- Connects a robot's forearm to the reducer that rolls it, and ends the roll at a fixed stop.
- Datum: centre of the reducer's output face.
- Reducer: output 54 mm across, eight M3 threads, 6.5 mm deep, on a 42 mm circle. Its fixed housing, 66 mm across, ends 2 mm behind the datum.
- Forearm neck: bears 7 mm ahead, 72 mm across, 35 mm bore, four M5 screws on a 44.6 mm square, with 8 mm of thread to spare for this part.
- A cable tube, 18.5 mm outside, passes through; its collar needs two M3 threads on a 27 mm circle, 9 mm ahead.
- Fixed stop: a finger 8 mm wide, from 37.5 to 44.5 mm off the axis; it comes from behind and ends 7 mm ahead.
- 29 N m at peak; roll ±165°.
- A zeroing jig must find the part from outside.
- 400 each year.

With only 7 mm between reducer and neck, two screw patterns have to share one disc. The M3 heads sink 3.5 mm into its front, inside the square of M5 threads. These lie beyond the output's edge, where a skirt reaches 1.2 mm back, so they have 8.2 mm of metal. The skirt also centres the disc on the output and stays 0.8 mm off the fixed housing. A 34.9 mm spigot centres the neck.

A lug 8 mm wide reaches out to 42 mm and overlaps the finger by 4.5 mm. At 29 N m it takes 29 / 0.0398 = 730 N. Over 3.75 mm of lever that bends its 8 by 8.2 mm root to about 31 MPa. A hit at full speed is harder and has to be tested. The lug's corners are rounded by 1.5 mm where it joins the disc, and an M3 hole in its tip takes the jig. That round ends 37.1 mm off the axis, so the finger's inner edge, at 37.5 mm, meets the lug's flat side. A round of 3.2 mm would run out to 38.5 mm, and the edge would land on its slope and be wedged outward.

I mill it from 6061 plate, because the lug rules out plain turning.

The model, in build123d:

```python
"""J4 flange. From the reducer's output face; the lug that meets the J4 stop is on -x."""

import math
from types import SimpleNamespace as Sizes
from build123d import *

LEAD_IN = 0.5
SLIP = 0.03  # a pilot is this much under its bore
PITCH = {2: 0.4, 2.5: 0.45, 3: 0.5, 4: 0.7, 5: 0.8, 6: 1, 8: 1.25}
CLEAR = {2: 2.4, 2.5: 2.9, 3: 3.4, 4: 4.5, 5: 5.5, 6: 6.6, 8: 9}
COUNTERBORE = {2.5: 5, 3: 6.5, 4: 8}
J4_TUBE = (18.5, 16, 58, 34)
ELBOW_FRONT = 42
CARRIER_T = 6
FLANGE_D = 72
FLANGE_X = 75
LUG = (8, 42)
NECK_BOLTS = 22.3
FLANGE_SPIGOT = 34.9


def ring(count, pcd, start=0):
    return [(pcd / 2 * math.cos(math.radians(start + 360 * k / count)), pcd / 2 * math.sin(math.radians(start + 360 * k / count))) for k in range(count)]


def corners(x, y):
    return [(x, y), (-x, y), (-x, -y), (x, -y)]


def polar(r, degrees, x=0, y=0):
    return x + r * math.cos(math.radians(degrees)), y + r * math.sin(math.radians(degrees))


GEAR = {
    1: Sizes(size=20, ratio=100, rated=40, peak=82, od=95, flange=8, pcd=84, count=12, body=74, depth=25.5, length=22, proud=4, tail=31.5, bore=21, shaft=26,
             out_d=62, out_m=5, out_holes=ring(8, 46), dowel=polar(23, 22.5), out_deep=8.5, in_d=34, in_holes=ring(6, 27.5), grams=(938, 276, 120)),
    2: Sizes(size=20, ratio=100, rated=40, peak=82, od=70, length=41, cup=50.8, pilot=52, spigot=2, mouth=3, race=10, teeth=8, m=3, holes=ring(12, 62, 15), deep=8,
             out_d=56, out_m=6, out_holes=ring(8, 34), out_deep=9, shaft=10, face=49, o_ring=54, grams=(520, 240, 90)),
    3: Sizes(size=17, ratio=100, rated=16, peak=37, od=60, length=27, cup=43.2, pilot=44, spigot=2, mouth=3, race=9, teeth=7, m=3, holes=ring(12, 54, 15), deep=7.5,
             out_d=48, out_m=5, out_holes=ring(8, 27), out_deep=7.5, shaft=10, face=49, o_ring=46, grams=(260, 150, 60)),
    4: Sizes(size=17, ratio=80, rated=15, peak=29, od=66, length=20, cup=43.2, pilot=48, spigot=12, mouth=0.5, race=8, teeth=6, m=3, holes=ring(8, 57, 22.5), deep=7.5,
             out_d=54, out_m=3, out_holes=ring(8, 42, 22.5), out_deep=6.5, shaft=25, bore=19.5, tail=28, tail_d=23, grams=(290, 115, 95)),
    5: Sizes(size=11, ratio=100, rated=5, peak=11, od=40, length=17.2, cup=27.9, way=29.5, mouth=-5, m=2.5, holes=ring(6, 35, 30), boss=(17.5, 2.35, 7),
             out_m=2, out_holes=ring(6, 12.5), hub=(12.5, 3.6), shaft=5, face=38, grams=(25, 10, 15)),
    6: Sizes(size=11, ratio=50, rated=3.5, peak=8.3, od=42, length=26.5, cup=27.9, mouth=0.2, race=6.5, teeth=4.5, m=2.5, holes=ring(4, 37.4, 27), nose=25.5,
             out_d=29, out_m=2.5, out_holes=[polar(11.5, a) for a in (120, 150, 210, 240, 300, 330)], out_deep=4.5, shaft=5, grams=(135, 36, 15)),
}
J4_GEAR_X = ELBOW_FRONT + CARRIER_T
J4_OUT_X = J4_GEAR_X + GEAR[4].length


def behind(x, y=0, z=0):
    return Location((x, y, z), (0, -90, 0))


def up(z, x=0, y=0):
    return Location((x, y, z))


def down(z, x=0, y=0):
    return Location((x, y, z), (180, 0, 0))


def on(place, points):
    return [place * Pos(x, y) for x, y in points]


def oblong(x0, x1, y0, y1, r):
    return [(x0 + r, y0 + r, r), (x1 - r, y0 + r, r), (x1 - r, y1 - r, r), (x0 + r, y1 - r, r)]


LUG_HOLE = behind(-LUG[1], 0, (FLANGE_X - J4_OUT_X) / 2 - 0.5)  # for the J4 zeroing jig; a screw keeps it clean


def outline(circles, inset=0, place=Location()):
    """The face inside circles joined by tangents, taken anticlockwise and shrunk by inset."""
    rounds = [(Vector(x, y), r - inset) for x, y, r in circles]
    if len(rounds) == 1:
        return Face(Wire([Edge.make_circle(rounds[0][1]).moved(place * Location(rounds[0][0]))]))
    pairs = list(zip(rounds, rounds[1:] + rounds[:1]))
    ways = [math.atan2((b - a).Y, (b - a).X) - math.acos((ra - rb) / (b - a).length) for (a, ra), (b, rb) in pairs]
    edges = []
    for k, ((a, ra), (b, rb)) in enumerate(pairs):
        sweep = (ways[k] - ways[k - 1]) % math.tau if ra > 0 else -((ways[k - 1] - ways[k]) % math.tau)
        rim = [Vector(math.cos(t), math.sin(t)) for t in (ways[k] - sweep, ways[k] - sweep / 2, ways[k])]
        edges += [Edge.make_three_point_arc(*[a + way * ra for way in rim]), Edge.make_line(a + rim[2] * ra, b + rim[2] * rb)]
    return Face(Wire(edges).moved(place))


def section(points, edge=0):
    """Half a section through a round piece, (radius, z) anticlockwise, its outer corners chamfered by edge."""
    out = []
    for before, here, after in zip(points[-1:] + points, points, points[1:] + points[:1]):
        a, b = Vector(here) - Vector(before), Vector(after) - Vector(here)
        size = min(edge, 0.4 * a.length, 0.4 * b.length)
        square = a.normalized().cross(b.normalized()).Z > 0.99
        out += [Vector(here) - a.normalized() * size, Vector(here) + b.normalized() * size] if size and square and here[0] else [Vector(here)]
    return Face(Wire.make_polygon([(p.X, 0, p.Y) for p in out]))


def cutter(places, steps):
    """Takes a round shape away at each place: (diameter, depth) from the mouth inward."""
    tool = Solid.revolve(section([(0, -steps[0][1]), *[(d / 2, -depth) for d, depth in steps], *([(0, -steps[-1][1])] if steps[-1][0] else [])]), 360, Axis.Z)
    with Locations(*places):
        add(tool, mode=Mode.SUBTRACT)


def tap(places, m, depth, through=False, above=0):
    """A thread at its major diameter; a blind one has its core drilled two pitches deeper."""
    core, end = round(m - PITCH[m], 2), depth + 2 * PITCH[m]
    cutter(places, [(m, -above), (m, depth), *([] if through else [(core, depth), (core, end), (0, end + 0.18 * core)])])


def bore(places, d, depth):
    """A seat with its lead-in."""
    cutter(places, [(d + 2 * LEAD_IN, 0), (d, LEAD_IN), (d, depth)])


def counterbore(places, m, grip, above):
    """Room for a screw whose thread begins at each place: grip under its head."""
    cutter(places, [(COUNTERBORE[m], -grip - above), (COUNTERBORE[m], -grip), (CLEAR[m], -grip), (CLEAR[m], 0)])


def tube_screws(sizes):
    return ring(2, sizes[3] - 7)


gear, thick, (wide, reach) = GEAR[4], FLANGE_X - J4_OUT_X, LUG
with BuildSketch() as plan:
    Circle(FLANGE_D / 2)
    add(outline(oblong(-reach, -20, -wide / 2, wide / 2, 1.5)))
    fillet([v for v in plan.vertices() if -FLANGE_D / 2 < v.X < -20], 1.5)  # ends 37.1 off the axis, inside the J4 stop's edge at 37.5
with BuildPart() as flange:
    extrude(plan.sketch.face().moved(up(-1.2)), thick + 1.2)
    revolve(section([(0, thick), (FLANGE_SPIGOT / 2, thick), (FLANGE_SPIGOT / 2, thick + 2), (0, thick + 2)], 0.4), Axis.Z)
    cutter([down(-1.2)], [(gear.out_d + 0.6, 0), (gear.out_d + SLIP, 0.3), (gear.out_d + SLIP, 1.2)])
    bore([up(thick + 2)], J4_TUBE[0] + 0.1, thick + 2)
    tap(on(up(thick + 2), tube_screws(J4_TUBE)), 3, 5.5)
    counterbore(on(up(0), gear.out_holes), gear.out_m, 3.5, thick - 3.5)
    tap(on(up(thick), corners(NECK_BOLTS, NECK_BOLTS)), 5, thick + 1.2, through=True)
    tap([LUG_HOLE], 3, 6.5)

result = flange.part
```
